Structure for a 60 g quadcopter that crashes daily; 20,000 a year. Millimetres from the floor under the rotors' middle: x left, y aft, z up.

- Motors: 8.5 cans, 20 long, axes at x, y ±35.36, bottoms z 11, leads leaving below.
- Feet under them: 4.3 stems, 5.8 barbs, 1.5 between shoulders; lower shoulder z 4.7.
- Canopy: rests on z 17; hooks catch at z 14, outward at x ±11.3, y -35.4, inward at x ±10.2, y -6.9.
- Camera: 10 barrel, axis z 23.3, from y -53.6; its 12 square board ends at y -45.4.
- Receiver: 15 x 10, taped upright behind it.
- Flight board: underside z 20.8; 1.7 screws at x 0, y -35 and -7.
- Video board: 17 x 23, centre y -21, underside z 16.5, parts down; screws (6, -30), (-6, -12).
- Pack: 14 g, 24 wide, front y 2, held by a rubber ring.
- Antenna cable: 1.13, upright at y -0.9, z 26.

Everything hangs on this piece, so one ABS injection moulding saves the most fasteners. All features draw straight up or down, and no slide is needed.

The deck is 3 mm thick. Windows lighten the arms; a front arm keeps struts of 3.1 and 2.3 mm and yields at 40 × (5.4 × 3²/6)/19.2, about 17 N on its foot. A rear arm is weaker: its two 3.1 mm struts run unbroken to 25 mm from the motor's axis, and yield there at 40 × (6.2 × 3²/6)/25, about 15 N at best. A harder corner fall can break either.

Each motor stands on the steps of three ribs, set on an 8.43 mm circle to grip the 8.5 mm can. A full-height slot frees the leads and lets the cup spring. The foot's hole tapers to 4.2 mm, so its stem is squeezed and its barb holds.

Two fingers close to 9.1 mm above the middle of the 10 mm camera barrel. The video board lies in a 0.5 mm rebate round a hatch that clears its parts. A gusseted stop, 7 mm high, meets the pack's front face, and the antenna cable lies in a grooved mast just ahead of the pack. T-shaped hooks take the ring.

The model, in FreeCAD:

```python
"""Frame."""

import math
import FreeCAD as App
import Part
from FreeCAD import Vector

DIAGONAL = 100
AXIS = DIAGONAL / 2 / math.sqrt(2)
SWEEP = 55  # of the rear arms
ROTORS = {
    "front left": (AXIS, -AXIS, 180),
    "front right": (-AXIS, -AXIS, 0),
    "rear right": (-AXIS, AXIS, -SWEEP),
    "rear left": (AXIS, AXIS, 180 + SWEEP),
}
BELLY, PLATE, DRAFT = 14, 3, 1
SHUT_OFF = 3  # the least lean of a face at whose edge the mould's halves shut on each other
DECK = BELLY + PLATE
NOSE_Y, TAIL_Y, WAIST, TAIL = -54.2, 39.4, 12.7, 10.7
NOSE = [(6.3, NOSE_Y), (9.9, -51.6), (11.2, -43.2)]
FRONT_ARM, FRONT_ROOT, FRONT_WINDOW_X = 5.5, (13.2, 15), (15, 26.3)  # half width; x where its edges meet the body; its window
STRUT, THIN_STRUT = 3.1, 2.3
BODY_R, HOOK_R, ARM_WINDOW_R, DECK_WINDOW_R = 1.5, 0.6, 1.2, 2
LEAD_EDGE, TRAIL_EDGE = (SWEEP + 5, 4.5), (SWEEP - 5, -5)  # of a rear arm: angle, and distance beside the motor's axis
REAR_ROOT_X, REAR_WINDOW_X, REAR_WINDOW_Y = 14.8, (12.2, 14.6, 30.6, 26.9), 0.6
TAIL_NOTCH = [(12.3, 19.3), (TAIL, 21.3)]
HOOK_Y, HOOK_NECK, HOOK_HEAD, HOOK_X = 27.8, 2.2, 5.4, (13, 14.7)
DECK_WINDOWS = [(13.5, 14, 14), (30, 14, 12)]  # y, width, length
SADDLE_Y, SADDLE_HALF, SADDLE_TOP = (-53.8, -51.6), 5.2, 20.8
BOSS_Y, BOSS_D, PILOT_D, ROOT_R, LEAD_IN = (-35, -7), 3.6, 1.45, 0.5, 0.4
CUP = [(4.1, 4.7), (4.5, 6.4), (5.4, 7.4), (5.8, 10.5), (6.1, BELLY), (6.05, DECK), (5.9, 20.5), (5.5, 24), (5.2, 24.4)]  # radius, z
CUP_BOTTOM, CUP_TOP = CUP[0][1], CUP[-1][1]
CUP_BORE, BORE_DRAFT, CUP_BLEND = 8.7, 0.7, 0.7
CUP_GRIP, RIB_W, RIB_ANGLES = 8.43, 1.1, (50, 180, -50)  # three straight ribs on the 8.5 mm can of an 8520 motor, with air between them. The mould's pin forms them to 0.02; the can goes in with about 30 N
CUP_ROOM, CUP_FLOOR, FOOT_HOLE = 6.8, 1.5, 4.2  # between the ledges that the motor stands on
SLOT_W, SLOT_ROOT_R, SLOT_Z, SLOT_ANGLES = 2, 0.55, 20, (90, 147, -147, -90)
LEAD_SLOT, LEAD_SLOT_R = (1.1, 2, 2.4), 12  # wide at floor, leads and rim. It runs from the foot's hole out into the arm's window, so that the cup is a split ring and springs round the can
STOP, STOP_PLAY, GUSSET = (11, 1.6, 7), 0.05, (1.2, 3.8)  # takes the cell's front face in a crash
MAST, MAST_GROOVE = (3, 2.6, 11.2), 0.3  # the antenna cable is tied to it
WALL = 1
SIDE_DRAFT = 3.5
CANOPY_HALF = 11.3
CANOPY_TAPER = ((-24, CANOPY_HALF), (-52.4, 8.9))  # y, half width
TABS = [(-AXIS, 4, 1), (-6.9, 2.8, -1)]
BARB = 0.55
BARB_HEIGHT = 2.3
BARB_PLAY = 0.2
TAB_PLAY = 0.1
LEDGE = BELLY - BARB_PLAY
MOTOR_Z = 11
LENS_Z = 23.3
FOCUS_GAP, HOLDER_D = 0.2, 10
HOLDER_L, HOLDER_BASE, CAMERA_BOARD = 7.4, 1.8, (12, 12, 0.8)
CAMERA_Y = SADDLE_Y[0] + FOCUS_GAP
CAMERA_BACK = CAMERA_Y + HOLDER_L + CAMERA_BOARD[2]
SEAT_PLAY, CLIP, CLIP_BARB = 0.05, (1.1, 2.3, 9.6), 0.45  # two fingers snap over the holder and stand before its base
CLIP_Y = CAMERA_Y + HOLDER_L - HOLDER_BASE - SEAT_PLAY - CLIP[1] / 2
BULKHEAD = (13, 1.5, 10)  # behind the camera; the receiver is taped to its back
BULKHEAD_Y = CAMERA_BACK + SEAT_PLAY + BULKHEAD[1] / 2
FLIGHT_Z = 20.8
BOARD_R = 1.5
VIDEO_BOARD, VIDEO_Y, REBATE, REBATE_PLAY, HATCH_LEDGE = (17, 23, 0.8), -21, 0.5, 0.15, 0.8
VIDEO_SCREWS, VIDEO_BOSS_Z = [(6, -30), (-6, -12)], 11.2
COAX_D = 1.13
CELL_Y = 2
STOP_Y, MAST_Y = (CELL_Y - STOP_PLAY - size[1] / 2 for size in (STOP, MAST))
COAX_Y = MAST_Y - MAST[1] / 2 + MAST_GROOVE - COAX_D / 2


def slope(degrees):
    return math.tan(math.radians(degrees))


def both_sides(half):
    """The whole of an outline that is symmetric about x = 0."""
    return [*half, *[(-x, y) for x, y in reversed(half)]]


def polygon(points):
    """A flat face with these corners."""
    return Part.Face(Part.makePolygon([*points, points[0]]))


def rectangle(x, y, width, length, radius=0):
    """The corners of a rectangle about (x, y), each with its radius."""
    return [(x + i * width / 2, y + j * length / 2, radius) for i, j in ((-1, -1), (1, -1), (1, 1), (-1, 1))]


def outline_wire(corners, z, grow=0):
    """A closed wire at z round counterclockwise corners (x, y, radius), with its sides moved outward by grow."""
    points = [Vector(x, y, z) for x, y, _ in corners]
    bends = []
    for i, (_, _, radius) in enumerate(corners):
        before = (points[i] - points[i - 1]).normalize()
        after = (points[(i + 1) % len(points)] - points[i]).normalize()
        turn, cosine = before.cross(after).z, before.dot(after)
        tip = points[i] + Vector(before.y + after.y, -before.x - after.x, 0) * (grow / (1 + cosine))
        if radius:
            radius += grow if turn > 0 else -grow
            reach = radius * abs(turn) / (1 + cosine)
            middle = tip + (after - before).normalize() * (radius * (math.sqrt(2 / (1 + cosine)) - 1))
            bends.append((tip - before * reach, middle, tip + after * reach))
        else:
            bends.append((tip,))
    edges = []
    for i, bend in enumerate(bends):
        edges.append(Part.LineSegment(bends[i - 1][-1], bend[0]).toShape())
        if len(bend) == 3:
            edges.append(Part.Arc(*bend).toShape())
    return Part.Wire(edges)


def tapered(corners, z, height, taper):
    """A prism that starts at z and narrows by taper degrees on all sides."""
    end = outline_wire(corners, z + height, -abs(height) * slope(taper))
    return Part.makeLoft([outline_wire(corners, z), end], True, True)


def rear_edge(edge, x, inward=0):
    """The point at x on an edge of the left rear arm, or on a line that lies inward of it."""
    angle, beside = edge
    beside -= math.copysign(inward, beside)
    return x, AXIS + (x - AXIS) * slope(angle) - beside / math.cos(math.radians(angle))


def at_cups(shape):
    """Copies of a shape on each motor's axis, with x along its arm."""
    places = [App.Placement(Vector(x, y, 0), App.Rotation(Vector(0, 0, 1), arm)) for x, y, arm in ROTORS.values()]
    return [shape.transformed(place.toMatrix()) for place in places]


def canopy_side(y, z):
    """x of the canopy's outer face."""
    (y0, x0), (y1, x1) = CANOPY_TAPER
    return x0 - (x0 - x1) * (min(y - y0, 0) / (y1 - y0)) ** 2 + (DECK - z) * slope(SIDE_DRAFT)


def tab_slot(y, width, way):
    """x of the edge that a tab's barb catches under, and of the slot's far edge, which lets the tab spring back."""
    low = LEDGE - BARB_HEIGHT
    if way > 0:
        return canopy_side(y + width / 2, BELLY) + TAB_PLAY, canopy_side(y - width / 2, low) - WALL - BARB - 2 * TAB_PLAY
    return canopy_side(y, DECK) - WALL - TAB_PLAY / 2, canopy_side(y, low) + BARB + TAB_PLAY


def cup_body():
    """A motor cup's outer form, and the tapered hole for its foot."""
    points = [Vector(radius, 0, z) for radius, z in CUP]
    bottom, top = Vector(0, 0, CUP_BOTTOM), Vector(0, 0, CUP_TOP)
    wire = Part.Wire([
        *Part.makePolygon([bottom, *points[:3]]).Edges,
        Part.Arc(*points[2:5]).toShape(),
        Part.LineSegment(*points[4:6]).toShape(),
        Part.Arc(*points[5:8]).toShape(),
        *Part.makePolygon([*points[7:], top, bottom]).Edges,
    ])
    cup = Part.Face(wire).revolve(Vector(), Vector(0, 0, 1), 360)
    return cup.cut([
        Part.makeCone(FOOT_HOLE / 2 + CUP_FLOOR * slope(SHUT_OFF), FOOT_HOLE / 2, CUP_FLOOR, bottom),
        Part.makeCone(FOOT_HOLE / 2 + LEAD_IN, FOOT_HOLE / 2, LEAD_IN, bottom),
    ])


def cup_hollow():
    """The motor's seat, the room for its leads, and the slots. Nothing in it is undercut."""
    floor, bore, room, grip = CUP_BOTTOM + CUP_FLOOR, CUP_BORE / 2, CUP_ROOM / 2, CUP_GRIP / 2
    mouth = bore + (CUP_TOP - MOTOR_Z) * slope(BORE_DRAFT)
    section = [(room - 0.15, floor), (mouth + 0.1, floor), (mouth + 0.1, CUP_TOP), (grip, CUP_TOP - 2 * LEAD_IN), (grip, MOTOR_Z), (room, MOTOR_Z)]
    ring = polygon([Vector(x, 0, z) for x, z in section]).revolve(Vector(), Vector(0, 0, 1), 360)
    rib = tapered(rectangle(bore, 0, 4, RIB_W), floor, CUP_TOP - floor, BORE_DRAFT)
    ribs = [ring.common(rib.rotated(Vector(), Vector(0, 0, 1), angle)) for angle in RIB_ANGLES]
    section = [(0, floor), (room - 0.2, floor), (bore - 0.15, floor + 1.4), (bore, MOTOR_Z), (mouth, CUP_TOP), (0, CUP_TOP)]
    hollow = polygon([Vector(x, 0, z) for x, z in section]).revolve(Vector(), Vector(0, 0, 1), 360).cut(ribs)
    # Rim slots, tapered, with round roots
    root = SLOT_Z + 0.8 * SLOT_ROOT_R
    sides = [Vector(0, y, z) for y, z in both_sides([(SLOT_ROOT_R, root), (SLOT_W / 2, CUP_TOP)])]
    wire = Part.Wire([*Part.makePolygon(sides).Edges, Part.Arc(sides[-1], Vector(0, 0, SLOT_Z), sides[0]).toShape()])
    slot = Part.Face(wire).extrude(Vector(bore + 3, 0, 0))
    slots = [slot.rotated(Vector(), Vector(0, 0, 1), angle) for angle in SLOT_ANGLES]
    # Lead slot
    low, leads, rim = (width / 2 for width in LEAD_SLOT)
    section = both_sides([(low - 0.03, CUP_BOTTOM), (low, floor), (leads, floor + 1.4), (rim, CUP_TOP)])
    lead_slot = polygon([Vector(0, y, z) for y, z in section]).extrude(Vector(LEAD_SLOT_R, 0, 0))
    return hollow.multiFuse([*slots, lead_slot]).removeSplitter()


def clip_room():
    """Between the camera's two fingers: up through the deck, to the underside of their barbs. It tapers on all four sides."""
    seat, barb = HOLDER_D / 2, HOLDER_D / 2 - CLIP_BARB
    catch = LENS_Z + math.sqrt(seat**2 - barb**2)
    foot, wide = seat + (LENS_Z - BELLY) * slope(SHUT_OFF), CLIP[1] / 2 + (catch - BELLY) * slope(SHUT_OFF)
    angle = math.acos(barb / seat) / 2
    half = [(foot, BELLY), (seat, LENS_Z), (seat * math.cos(angle), LENS_Z + seat * math.sin(angle)), (barb, catch)]
    points = [Vector(x, CLIP_Y - CLIP[1], z) for x, z in both_sides(half)]
    wire = Part.Wire([
        *Part.makePolygon([*points[6:], *points[:2]]).Edges,
        Part.Arc(*points[1:4]).toShape(),
        Part.LineSegment(*points[3:5]).toShape(),
        Part.Arc(*points[4:7]).toShape(),
    ])
    room = Part.Face(wire).extrude(Vector(0, 2 * CLIP[1], 0))
    side = polygon([Vector(-HOLDER_D, CLIP_Y + y, z) for y, z in both_sides([(wide, BELLY), (CLIP[1] / 2, catch)])])
    return room.common(side.extrude(Vector(2 * HOLDER_D, 0, 0)))


def corner_radius(x, y):
    """The radius of a corner of the plate."""
    if abs(x) < 16 and y < HOOK_Y - HOOK_HEAD:
        return BODY_R
    if HOOK_X[1] - 0.1 < abs(x) < 16 or y > TAIL_Y - 0.1:
        return HOOK_R
    return 0


neck, head = HOOK_NECK / 2, HOOK_HEAD / 2
hook = [(TAIL, -neck), (HOOK_X[0], -neck), (HOOK_X[0], -head), (HOOK_X[1], -head), (HOOK_X[1], head), (HOOK_X[0], head), (HOOK_X[0], neck), (TAIL, neck)]
outline = [
    *NOSE,
    (FRONT_ROOT[0], -AXIS - FRONT_ARM), (AXIS, -AXIS - FRONT_ARM), (AXIS, -AXIS + FRONT_ARM), (FRONT_ROOT[1], -AXIS + FRONT_ARM), (WAIST, -AXIS + FRONT_ARM + 2.5),
    rear_edge(LEAD_EDGE, WAIST), rear_edge(LEAD_EDGE, AXIS + 3), rear_edge(TRAIL_EDGE, AXIS - 4), rear_edge(TRAIL_EDGE, REAR_ROOT_X),
    *TAIL_NOTCH, *[(x, HOOK_Y + y) for x, y in hook], (TAIL, TAIL_Y),
]
front_window = [(x, -AXIS + y) for x, y in zip(FRONT_WINDOW_X + FRONT_WINDOW_X[::-1], [STRUT - FRONT_ARM] * 2 + [FRONT_ARM - THIN_STRUT] * 2)]
inner, root, lead, trail = REAR_WINDOW_X
rear_window = [(inner, REAR_WINDOW_Y), rear_edge(LEAD_EDGE, root, STRUT), rear_edge(LEAD_EDGE, lead, STRUT), rear_edge(TRAIL_EDGE, trail, STRUT), rear_edge(TRAIL_EDGE, inner, STRUT)]
flight_screws = [(0, y) for y in BOSS_Y]

# Plate with arms and band hooks
plan = [(x, y, corner_radius(x, y)) for x, y in both_sides(outline)]
frame = tapered(plan, BELLY, PLATE, DRAFT)

# Blends from the arms up into the cups
wall = CUP[5][0]
start, end = Vector(wall + CUP_BLEND, 0, DECK), Vector(wall - 0.1, 0, DECK + CUP_BLEND)
chord, blend_r = end - start, 1.5 * CUP_BLEND
sagitta = blend_r - math.sqrt(blend_r**2 - (chord.Length / 2) ** 2)
middle = (start + end) * 0.5 + Vector(-chord.z, 0, chord.x).normalize() * sagitta
collar = Part.Face(Part.Wire([
    *Part.makePolygon([end, Vector(wall - 1, 0, DECK + CUP_BLEND), Vector(wall - 1, 0, DECK), start]).Edges,
    Part.Arc(start, middle, end).toShape(),
])).revolve(Vector(), Vector(0, 0, 1), 360)
arms = Part.Face(outline_wire(plan, DECK, -PLATE * slope(DRAFT))).extrude(Vector(0, 0, CUP_BLEND))
frame = frame.multiFuse([arms.common(ring) for ring in at_cups(collar)])

# Windows in arms and deck
windows = [tapered([(x, y, ARM_WINDOW_R) for x, y in corners], DECK, -PLATE, DRAFT) for corners in (front_window, rear_window)]
windows += [window.mirror(Vector(), Vector(1, 0, 0)) for window in windows]
windows += [tapered(rectangle(0, y, width, length, DECK_WINDOW_R), DECK, -PLATE, DRAFT) for y, width, length in DECK_WINDOWS]
frame = frame.cut(windows)

# Slots for the canopy's tabs, with a lead-in
slots = []
for y, width, way in TABS:
    catch, far = tab_slot(y, width, way)
    for x in ((catch + far) / 2, -(catch + far) / 2):
        corners = rectangle(x, y, abs(catch - far), width + 2 * TAB_PLAY)
        slots.append(tapered(corners, BELLY, PLATE, -DRAFT))
        slots.append(Part.makeLoft([
            outline_wire(corners, DECK - LEAD_IN, (PLATE - LEAD_IN) * slope(DRAFT)),
            outline_wire(corners, DECK, PLATE * slope(DRAFT) + LEAD_IN),
        ], True, True))
frame = frame.cut(slots)

# Motor cups
frame = frame.multiFuse(at_cups(cup_body())).cut(at_cups(cup_hollow()))

# Saddle under the camera's holder
saddle = tapered(rectangle(0, sum(SADDLE_Y) / 2, 2 * SADDLE_HALF, SADDLE_Y[1] - SADDLE_Y[0]), DECK, SADDLE_TOP - DECK, DRAFT)
saddle = saddle.cut(Part.makeCylinder(HOLDER_D / 2, -NOSE_Y, Vector(0, 0, LENS_Z), Vector(0, -1, 0)))

# Fingers that lean in and snap over the holder
seat, top = HOLDER_D / 2, DECK + CLIP[2]
barb = seat - CLIP_BARB
outside = both_sides([(seat + CLIP[0] + (LENS_Z - z) * slope(SHUT_OFF), z) for z in (DECK, top)])
inside = both_sides([(barb, LENS_Z), (barb, top - 1), (seat + 0.3, top)])
outside, inside = (
    polygon([Vector(x, CLIP_Y - CLIP[1], z) for x, z in points]).extrude(Vector(0, 2 * CLIP[1], 0)) for points in (outside, inside)
)
fingers = tapered(rectangle(0, CLIP_Y, 2 * HOLDER_D, CLIP[1]), DECK, CLIP[2], DRAFT / 2).common(outside).cut(inside)
frame = frame.multiFuse([saddle, fingers]).cut(clip_room())

# Sill that keeps the camera upright, and the bulkhead behind it
width, length = CAMERA_BOARD[0] - 4, BULKHEAD[1] / 2 + CAMERA_BOARD[2] + 1
sill = Part.makeBox(width, length, LENS_Z - CAMERA_BOARD[1] / 2 - DECK, Vector(-width / 2, BULKHEAD_Y - length, DECK))
bulkhead = tapered(rectangle(0, BULKHEAD_Y, *BULKHEAD[:2]), DECK, BULKHEAD[2], DRAFT / 2)
top_edges = [e for e in bulkhead.Edges if e.CenterOfMass.z > DECK + BULKHEAD[2] - 0.01]
bulkhead = bulkhead.makeChamfer(LEAD_IN, [min(top_edges, key=lambda e: e.CenterOfMass.y)])

# Stop for the cell, its gussets, and the mast with a groove for the antenna cable
stop, mast = (tapered(rectangle(0, y, *size[:2]), DECK, size[2], DRAFT / 2) for size, y in ((STOP, STOP_Y), (MAST, MAST_Y)))
stop = stop.fuse(mast).removeSplitter()
stop = stop.makeFillet(ROOT_R, [
    e for e in stop.Edges
    if e.BoundBox.ZLength > STOP[2] - 1 and (abs(e.CenterOfMass.x) > MAST[0] or e.CenterOfMass.y < STOP_Y - STOP[1])
])
toe = STOP_Y - STOP[1] / 2 - GUSSET[1]
side = [(toe, DECK), (STOP_Y, DECK), (STOP_Y, DECK + STOP[2] - 1), (toe + 0.1, DECK + 0.6)]
side = polygon([Vector(-STOP[0], y, z) for y, z in side]).extrude(Vector(2 * STOP[0], 0, 0))
gusset_x, length = (STOP[0] - GUSSET[0] - 2 * ROOT_R) / 2, GUSSET[1] + STOP[1]
gussets = [
    tapered(rectangle(x, STOP_Y - length / 2, GUSSET[0], length), DECK, STOP[2], DRAFT / 2).common(side) for x in (-gusset_x, gusset_x)
]
stop = stop.multiFuse(gussets).cut(Part.makeCylinder(COAX_D / 2, MAST[2], Vector(0, COAX_Y, DECK + STOP[2] / 2)))
frame = frame.multiFuse([sill, bulkhead, stop])

# Rebate and hatch for the video board, and the bosses for its screws
rebate = rectangle(0, VIDEO_Y, VIDEO_BOARD[0] + 2 * REBATE_PLAY, VIDEO_BOARD[1] + 2 * REBATE_PLAY, BOARD_R)
rebate = tapered(rebate, DECK - REBATE, REBATE, -5 * DRAFT)
hatch_x, hatch_y = VIDEO_BOARD[0] / 2 - HATCH_LEDGE, VIDEO_Y - VIDEO_BOARD[1] / 2 + HATCH_LEDGE
boss_x, boss_y = VIDEO_SCREWS[0][0] - (BOSS_D + ROOT_R) / 2, VIDEO_SCREWS[0][1] + (BOSS_D + ROOT_R) / 2
hatch = [(-hatch_x, hatch_y), (boss_x, hatch_y), (boss_x, boss_y), (hatch_x, boss_y)]
hatch += [(-x, 2 * VIDEO_Y - y) for x, y in hatch]
hatch = tapered([(x, y, 1) for x, y in hatch], BELLY, PLATE - REBATE, -DRAFT)
frame = frame.cut([rebate, hatch])
height = BELLY - VIDEO_BOSS_Z
bosses = [Part.makeCone(BOSS_D / 2, BOSS_D / 2 + height * slope(DRAFT), height, Vector(x, y, VIDEO_BOSS_Z)) for x, y in VIDEO_SCREWS]

# Bosses for the flight board
height = FLIGHT_Z - DECK
bosses += [Part.makeCone(BOSS_D / 2 + height * slope(DRAFT), BOSS_D / 2, height, Vector(x, y, DECK)) for x, y in flight_screws]
frame = frame.multiFuse(bosses).removeSplitter()
frame = frame.makeFillet(ROOT_R / 2, [
    e for e in frame.Edges if any(e.CenterOfMass.isEqual(Vector(x, y, DECK), 0.01) for x, y in flight_screws)
])
pilot, depth = PILOT_D / 2, FLIGHT_Z - BELLY
holes = []
for x, y, z in [*[(*at, FLIGHT_Z) for at in flight_screws], *[(*at, DECK - REBATE) for at in VIDEO_SCREWS]]:
    holes.append(Part.makeCone(pilot - depth * slope(BORE_DRAFT), pilot, depth, Vector(x, y, z - depth)))
    holes.append(Part.makeCone(pilot - 0.1, pilot + 0.3, LEAD_IN, Vector(x, y, z - LEAD_IN)))
frame = frame.cut(holes)

result = frame
Part.show(result)
```
